Thin sheet covers arch over the upper end of a conveyor. A loader that clears the stockpile may brush them with its bucket, so a bumper is needed over the joint between two covers. Sideways distances are from the conveyor's middle; heights are square to its sloping lower edge.
- Covers, outside: upright at ±668 mm up to about 600 high, then sloping at 43° to a flat crown at 852, with rounded shoulders.
- The joint between them is 5 mm wide and runs straight across.
- Support: the conveyor's side plates, 6 mm thick, with outer faces at ±666 mm. There is a free spot on each at height 90, 160 mm down the conveyor from the joint.
- The bumper must not rest on the covers.
- Light touches only; a hard blow may bend it.
- Outdoors. One per machine, 40 a year.

The bumper is one bent tube, 27 mm across with a 2.5 mm wall, in S235. A tube has no edges to catch the bucket, and bending it needs only one standard tool: all six bends have the same 55 mm radius.

Its ends go through holes in the side plates and are welded there. The plates' designer is asked to cut these holes to 28 mm: at 27 mm the tube has no play and may not enter. From each hole the tube runs outward, turns up past the cover and leans 160 mm along the conveyor, so that its top lies over the joint.

The top is straight, with its axis at height 875. That leaves 9.5 mm over the crown. The bends at both ends of the top are 430 mm from the middle, which leaves about 10 mm at the covers' shoulders. With these bends at 410 mm the gap there would narrow to about 2 mm. That is too little: bending and welding can use it up, and under the 0.9 kN worked out below the legs sway by 4 to 8 mm, so the tube would press on the covers.

A leg starts to yield at 235 MPa × 1,080 mm³ = 254 N·m. With 545 mm from foot to shoulder, both legs together take 2 × 254 / 0.545 = 0.9 kN from the side. That is enough for a touch, and a harder blow bends the tube.

The part in CadQuery (millimetres):

```python
"""Cover bow. Guards the covers against the loader's bucket.

x runs down the conveyor, with the joint between the covers at x = -3655; y is sideways from the middle, z the height.
"""

import cadquery as cq

CONVEYOR_HALF = 660
CONVEYOR_T = 6
CONVEYOR_OUT = CONVEYOR_HALF + CONVEYOR_T
COVER_US = (-4290, -3655)
COVER_CROWN = 850
BOW_TUBE = (27, 2.5, 55)
BOW_FOOT = (-3495, 90)  # its ends are welded into 28 mm holes of the sides
BOW_HALF = [*((BOW_FOOT[0], y, BOW_FOOT[1]) for y in (CONVEYOR_HALF, CONVEYOR_OUT + 65)), (COVER_US[1], CONVEYOR_OUT + 25, 635), (COVER_US[1], 430, COVER_CROWN + 25)]  # the top's end bends lie far enough out to clear the covers' shoulders by 10
COVER_BOW_PATH = [*((u, -y, w) for u, y, w in BOW_HALF), *BOW_HALF[::-1]]


def bent_tube(points, diameter, wall, radius):
    path = cq.Wire.makePolygon([cq.Vector(*p) for p in points]).fillet(radius)
    start = cq.Plane(origin=points[0], normal=cq.Vector(*points[1]) - cq.Vector(*points[0]))
    return (
        cq.Workplane(start)
        .circle(diameter / 2)
        .circle(diameter / 2 - wall)
        .sweep(path)
    )


result = bent_tube(COVER_BOW_PATH, *BOW_TUBE)
```
